What closes the rear of our grinder's column? The other three walls are set: a front plate 300 x 20 mm and two sides, 12 mm thick and 145 mm deep, flush with the front plate's edges. The sides' rear edges lie 165 mm behind the column's front. Foot and cap are 706 mm apart, and the foot leaves 20 mm of room behind the sides.

The wheel is pushed up with 300 N, 280 mm in front of the column, and the slide's carriages can have their middle up to 615 mm above the foot. The column's bending may raise the wheel by no more than 0.002 mm, since the ground face must be flat within 0.02 mm and other parts give way too. The crane also lifts the whole machine, 800 kg, at a point 110 mm in front of the column.

It stands in a dry housing. 180 a year.

The back is the column's rear flange, so its thickness decides how stiff the box is. I take a plain S235 plate, 300 x 706 x 10 mm, laser-cut, welded over the sides' rear edges and stress-relieved with the column.

With it the box has a second moment of about 60 × 10⁶ mm⁴, and its neutral axis lies 71.5 mm behind the front. The wheel's lever is then 352 mm, and it rises by 300 × 352² × 615 / (210 000 × 60 × 10⁶) = 0.0018 mm. A 6 mm back would give only 46 × 10⁶ mm⁴ and 0.0022 mm, which is too much. With no back at all, 21 × 10⁶ would be left.

Lifting hardly loads it: bending presses it with 7850 × 182 × 104 / (60 × 10⁶) = 2.5 MPa, and the direct pull takes 0.6 MPa off that.

There are no holes, as nothing is mounted on it.

The part in FreeCAD (millimetres):

```python
"""Column back. y = 0 is its outer face, 175 mm behind the column's front, and z = 0 is the foot's top."""

import FreeCAD as App
import Part
from FreeCAD import Vector

DECK_Z, DECK_T = 910, 38
DECK_TOP = DECK_Z + DECK_T
COLUMN_W = 300
COLUMN_TOP = 1700
BACK_T = 10
COLUMN_CAP_T = 18
PLINTH_T = 28
COLUMN_Z = DECK_TOP + PLINTH_T
COLUMN_H = COLUMN_TOP - COLUMN_CAP_T - COLUMN_Z

result = Part.makeBox(COLUMN_W, BACK_T, COLUMN_H, Vector(-COLUMN_W / 2, -BACK_T, 0))
Part.show(result)
```
